Three joints of a robot arm use the same 200 W servo motor, 900 a year; this is its shaft. Positions are from the motor's mounting face, positive into the motor.

- Ball bearings 10 x 19 x 5 mm at 2 to 7 and at 31.5 to 36.5 mm. The shaft must locate both inner rings.
- Rotor: 13 mm bore, at 10.5 to 27.5 mm, bonded on.
- Brake hub and encoder ring: 10 mm bores with a flat 0.8 mm deep, between 39.5 and 57 mm.
- Output: a 9 mm wide pulley with the same flatted bore, flush with the shaft's end at -14.5 mm, or in one joint a reducer's hub, whose flatted bore starts at -5.7 mm and ends in a 4 mm web that bears on the shaft's end. The reducer's hub is held by an M4 end screw that reaches 8 mm into the shaft.
- In that joint a lip seal runs on the shaft from -2.2 to -5.2 mm.

Peak torque is 1.65 N m, belt pull up to 200 N, speed up to 5,300 rpm.

One shaft serves all three joints, so it carries both the flat for a pulley and the end thread for the reducer's hub.

It is turned from C45, 71.5 mm long. The middle is 12.96 mm thick for the bonded rotor, and its two ends are the shoulders that the bearings sit against, 1.5 mm high. The bearing seats are 10 mm. Beyond them the shaft drops to 9.96 mm, so that bearings and hubs slide on freely until they reach their place.

The output flat is 9.1 mm long and stops at -5.4 mm. That leaves the seal a full round to run on. But the lip runs at 2.8 m/s, and plain turned C45, at about 200 HB, is too soft for it; turning marks can also pump grease past it. So the round from -5.4 to -2 mm is induction hardened to at least 45 HRC and then plunge ground to Ra 0.2 to 0.8 µm, still 9.96 mm thick. All 900 shafts a year get this, though only one joint in three has the seal. A second flat, facing the same way, drives brake and encoder.

The M4 thread is 9.2 mm deep, with 2.2 mm of metal between it and the flat.

Belt pull bends the shaft at the front bearing with 200 N x 14.5 mm = 2.9 N m, about 30 MPa. The bearings' bore sets the diameter, not strength.

The model, in build123d:

```python
"""Large motor shaft."""

import math
from dataclasses import dataclass, replace
from functools import cache
from itertools import count
from build123d import *

X = Vector(1, 0, 0)
Z = Vector(0, 0, 1)
CUT = Mode.SUBTRACT
PITCH = {1.6: 0.35, 2: 0.4, 2.5: 0.45, 3: 0.5, 4: 0.7, 5: 0.8, 8: 1.25, 16: 1.5, 20: 1.5, 25: 1.5}
CLEARANCE = {1.6: 1.8, 2: 2.4, 2.5: 2.9, 3: 3.4, 4: 4.5, 5: 5.5, 8: 9}
CAP_HEAD = {1.6: (3, 1.5), 2: (3.8, 1.5), 2.5: (4.5, 2), 3: (5.5, 2.5), 4: (7, 3), 5: (8.5, 4), 8: (13, 6)}   # across, key
BUTTON_HEAD = {2.5: (4.7, 1.4), 3: (5.7, 1.65), 4: (7.6, 2.2)}                                              # across, high
COUNTERBORE = {2: 4.3, 2.5: 5, 3: 6, 4: 8, 5: 9.5, 8: 14}
SUNK_HEAD = 2.24                       # ISO 10642: head over thread
SLIP = 0.04                            # play of pilots and bonded seats, off the shaft or onto the bore
J3_PLATE = (62, 58, 4)


def polar(r, angle):
    return r * math.cos(math.radians(angle)), r * math.sin(math.radians(angle))


def ring(circle, count, z=0, start=0):
    """Points evenly spaced on a circle about z."""
    return [Vector(*polar(circle / 2, start + 360 * k / count), z) for k in range(count)]


def point(frame, *p):
    return (frame * Pos(*p)).position


def way(frame, direction):
    return point(frame, direction) - frame.position


def facing(at, direction, x=None):
    return Plane(at, x_dir=x, z_dir=direction).location


def turn(outline, at=Location(), mode=Mode.ADD, lead=0.0, blend=0.0):
    """Revolves corners (diameter, z) about z; lead chamfers the square outside corners, blend rounds all."""
    line = [Vector(d / 2, z) for d, z in outline]
    sense = sum(a.cross(b).Z for a, b in zip(line, line[1:] + line[:1]))
    points = []
    for a, p, b in zip(line[-1:] + line, line, line[1:] + line[:1]):
        u, v = a - p, b - p
        square = lead and p.X > 0 and abs(u.dot(v)) < 1e-9 and v.cross(u).Z * sense > 0 and min(u.length, v.length) > 2.6 * lead
        points += [p + u.normalized() * lead, p + v.normalized() * lead] if square else [p]
    with BuildSketch(Plane.XZ) as half:
        Polygon(*points, align=None)
        if blend:
            fillet([v for v in half.vertices() if v.X > 0], blend)
    revolve(at * half.sketch, Axis(at.position, way(at, Z)), mode=mode)


def upright(sketch, z0, z1, mode=Mode.ADD):
    """Extrudes an (x, y) sketch."""
    extrude(Pos(0, 0, z0) * sketch, abs(z1 - z0), dir=Z * (z1 - z0), mode=mode)


def oblong(a0, a1, b0, b1, r=0):
    with BuildSketch() as s:
        with Locations(((a0 + a1) / 2, (b0 + b1) / 2)):
            RectangleRounded(abs(a1 - a0), abs(b1 - b0), r) if r else Rectangle(abs(a1 - a0), abs(b1 - b0))
    return s.sketch


@dataclass(frozen=True)
class Holes:
    """Like holes: their mouths, and the way out of them. kind: drill, spot (flat floor), tap, ream, seat (bored H7) or mill."""
    d: float
    depth: float
    at: list
    out: Vector
    kind: str = "drill"
    through: bool = True
    head: tuple = ()       # counterbore: diameter, depth
    sink: float = 0        # countersink, or lead-in: diameter

    def placed(self, frame):
        return replace(self, at=[point(frame, p) for p in self.at], out=way(frame, self.out))

    @property
    def core(self):
        return round(self.d - PITCH[self.d], 1) if self.kind == "tap" else self.d

    @property
    def drilled(self):
        return self.depth + (2 * PITCH[self.d] if self.kind == "tap" and not self.through else 0)

    def threads(self):
        return [{"male": False, "d": self.d, "pitch": PITCH[self.d], "from": list(p), "to": list(p - self.out * self.depth)} for p in self.at]


def drill(*groups):
    cutters = []
    for h in groups:
        top = -h.head[1] if h.head else 0
        mouth = [(h.head[0], 0), (h.head[0], top)] if h.head else []
        mouth += [(h.sink, top), (h.d, top - (h.sink - h.d) / 2)] if h.sink else [(h.d, top)]
        floor = [(h.d, -h.depth)] + ([(h.core, -h.depth), (h.core, -h.drilled)] if h.drilled > h.depth else [])
        section = Face(Wire.make_polygon([(d / 2, 0, z) for d, z in [(0, 0), *mouth, *floor, (0, -h.drilled)]]))
        cutters += [facing(p, h.out) * Solid.revolve(section, 360, Axis.Z) for p in h.at]
    add(cutters, mode=CUT)


@dataclass(frozen=True)
class Screws:
    """Like screws: where their heads bear, and the thickness that they clamp."""
    m: float
    length: float
    grip: float
    at: list
    out: Vector
    norm: str = "ISO4762"

    def placed(self, frame):
        return replace(self, at=[point(frame, p) for p in self.at], out=way(frame, self.out))

    def clear(self, sunk=0, wide=0, skip=0):
        """The holes in what is clamped: counterbored by sunk, or starting skip under the head."""
        head = (wide or COUNTERBORE[self.m], sunk) if sunk else ()
        sink = SUNK_HEAD * self.m if self.norm == "ISO10642" else 0
        return Holes(CLEARANCE[self.m], self.grip + sunk - skip, [p + self.out * (sunk - skip) for p in self.at], self.out, head=head, sink=sink)

    def tapped(self, through=0):
        depth = through or round(self.length - self.grip + 1.5 * PITCH[self.m] + 0.15, 1)
        return Holes(self.m, depth, [p - self.out * self.grip for p in self.at], self.out, "tap", bool(through))

    def fitted(self, *frames):
        return [frame * facing(p, self.out) * make_screw(self.norm, self.m, self.length) for frame in frames for p in self.at]

    @property
    def bought(self):
        return f"{self.norm} M{self.m}x{self.length}"


@cache
def make_screw(norm, m, length):
    shank = [(0, -length), (0.78 * m, -length), (m, 0.11 * m - length)]
    head, key = CAP_HEAD[m]
    with BuildPart() as p:
        if norm == "ISO4762":
            top = m
            turn([*shank, (m, 0), (head, 0), (head, 0.9 * m), (0.91 * head, m), (0, m)])
        elif norm == "ISO7380":
            (head, top), key = BUTTON_HEAD[m], 0.62 * m
            turn([*shank, (m, 0), (head, 0), (head, 0.15 * top), (0.8 * head, 0.68 * top), (0.45 * head, top), (0, top)])
        elif norm == "ISO10642":
            top, key = 0, 0.62 * m
            turn([*shank, (m, (1 - SUNK_HEAD) * m / 2), (SUNK_HEAD * m, 0), (0, 0)])
        else:
            top, key = 0, 0.5 * m
            turn([*shank, (m, 0), (0, 0)])
        with BuildSketch(Plane.XY.offset(top)):
            RegularPolygon(key / 2, 6, major_radius=False)
        extrude(amount=-0.45 * m, mode=CUT)
    return p.part


@dataclass(frozen=True)
class Motor:
    """z = 0 is the mounting face; the shaft points to -z, and stator, brake and encoder follow toward +z."""
    stator: tuple          # diameter, bore, stack, overhang of the winding
    wall: float            # the front wall
    pilot: tuple           # diameter, length
    bolts: tuple           # circle, thread
    bearing: tuple         # bore, outside, width
    shaft: tuple           # diameter under the rotor, length outside, depth of the flats
    brake: tuple           # diameter, length, bolt circle, thread, screw length, N m
    encoder: tuple         # diameter, length
    watts: int

    d = property(lambda m: m.stator[0] + 4)
    stack_from = property(lambda m: m.wall + 1 + m.stator[3])
    stack_to = property(lambda m: m.stack_from + m.stator[2])
    shield_from = property(lambda m: m.stack_to + m.stator[3] + 1.5)
    rim = property(lambda m: m.shield_from + 5)
    back = property(lambda m: m.rim + 2)
    tail = property(lambda m: m.back + m.brake[1] + m.encoder[1])
    front_bearing = property(lambda m: m.wall - m.bearing[2])
    lead_at = property(lambda m: (m.stack_to + m.shield_from) / 2)
    earth_at = property(lambda m: max(m.wall / 2, EARTH_RING[1] / 2 + 0.3))

    def earth_screw(self):
        return Screws(2.5, 5, EARTH_RING[2], [Vector(self.d / 2 - EARTH_FLAT + EARTH_RING[2], 0, self.earth_at)], X)

    def earth_flat(self):
        """How far back it runs."""
        return self.earth_at + EARTH_RING[1] / 2 + 0.5

    def mount_screws(self, length, plate):
        return Screws(self.bolts[1], length, plate, ring(self.bolts[0], 4, -plate, 45), -Z, "ISO10642")

    def brake_screws(self, z=None):
        _, long, circle, m, length, _ = self.brake
        return Screws(m, length, long + ENCODER_FOOT, ring(circle, 3, (self.back if z is None else z) + long + ENCODER_FOOT, 180), Z)


ENCODER_FOOT = 1.5
EARTH_RING = (2.7, 5, 0.8)
EARTH_FLAT = 0.5
LARGE = Motor((50, 33, 16, 3), 7, (24, 2), (38, 3), (10, 19, 5), (13, 14.5, 0.8), (48, 14, 42, 3, 20, 0.6), (32, 6), 200)
LARGE_MOUNT = LARGE.mount_screws(10, J3_PLATE[2])
SHAFT_END_SCREW = Screws(4, 12, 4, [Vector(0, 0, -LARGE.shaft[1] - 4)], -Z)   # holds the reducer's hub
SHAFT_SEAL = (LARGE.bearing[0], 17, 3)                                        # bore, outside, width; it runs on the round behind the output flat, from -5.4 to -2: induction hardened to at least 45 HRC, plunge ground to Ra 0.2 to 0.8
J2_MOUNT = LARGE.mount_screws(LARGE_MOUNT.length, LARGE.pilot[1] + 0.2 + SHAFT_SEAL[2])


def shaft_flats(m):
    """For the pulley or the reducer's hub, and for the brake hub and encoder ring."""
    return [(-m.shaft[1], -J2_MOUNT.grip - 0.2 if m is LARGE else -m.pilot[1] - 0.5), (m.back + 1, m.tail - 1.5)]


def motor_shaft(m, *holes):
    journal, (middle, nose, flat) = m.bearing[0], m.shaft
    free, end = journal - SLIP, m.tail - 1.5
    with BuildPart() as p:
        turn([(0, -nose), (free, -nose), (free, m.front_bearing - 0.5), (journal, m.front_bearing), (journal, m.wall), (middle - SLIP, m.wall),
              (middle - SLIP, m.shield_from), (journal, m.shield_from), (journal, m.rim), (free, m.rim + 0.5), (free, end), (0, end)], lead=0.3)
        for z0, z1 in shaft_flats(m):
            upright(oblong(journal / 2 - flat - SLIP / 2, journal, -journal, journal), z0, z1, CUT)
        if holes:
            drill(*holes)
    return p.part


result = motor_shaft(LARGE, SHAFT_END_SCREW.tapped())
```
